When a tile cutter's scoring wheel runs off the end of a tile, it drops with up to 900 N behind it. Something must catch it softly before it nears the steel ridge below.

The place is a gap 42 mm wide between two aluminium blocks, each 15 mm high and 75 mm long, on a flat steel base. The ridge runs through the middle of the gap. It is 18 mm wide at the base and 11 mm high, with flanks 35° from upright and a rounded top. The wheel is carbide, 22 mm across, with a sharp edge. Left alone, it would come down to 11.8 mm above the base. Expect oil, grit and glass-hard chips. The part must not stand above the blocks. Quantity: 2,000 a year.

Rubber is the natural catch for a sharp carbide edge, and NBR stands the oil. The part is one block, 41 mm wide, 15 mm high and 75 mm long, so it fills the gap with 0.5 mm on each side and lies flush with the aluminium.

A groove underneath straddles the ridge. It is 22 mm wide at the base and narrows to a roof at 11.2 mm, just clear of the ridge, so the block sits on its two flat feet, which are glued down. That leaves 3.8 mm of rubber over the ridge. The wheel meets it at 15 mm, 3.2 mm above its lowest point.

The section is constant and its corners have 1 mm radii. It is transfer moulded. How long the surface lasts under the wheel's edge has to be tested.

The model, in FreeCAD:

```python
"""Wheel buffer. Covers the ridge in the front stop's gap, where the wheel drops off the tile."""

import FreeCAD as App
import Part
from FreeCAD import Vector

STOP_GAP = 42
STOP_D = 75
STOP_H = 15
BUFFER_W = STOP_GAP - 1
BUFFER_H = STOP_H


def both_sides(points):
    """The right half of an outline, followed by its mirror image."""
    return points + [(-x, z) for x, z in reversed(points)]


outline = both_sides([(3, 11.2), (11, 0), (BUFFER_W / 2, 0), (BUFFER_W / 2, BUFFER_H)])
wire = Part.makePolygon([Vector(x, 0, z) for x, z in outline + outline[:1]])
buffer = Part.Face(wire).extrude(Vector(0, STOP_D, 0))
long_edges = [e for e in buffer.Edges if e.BoundBox.YLength > STOP_D / 2]
buffer = buffer.makeFillet(1, long_edges)

result = buffer
Part.show(result)
```
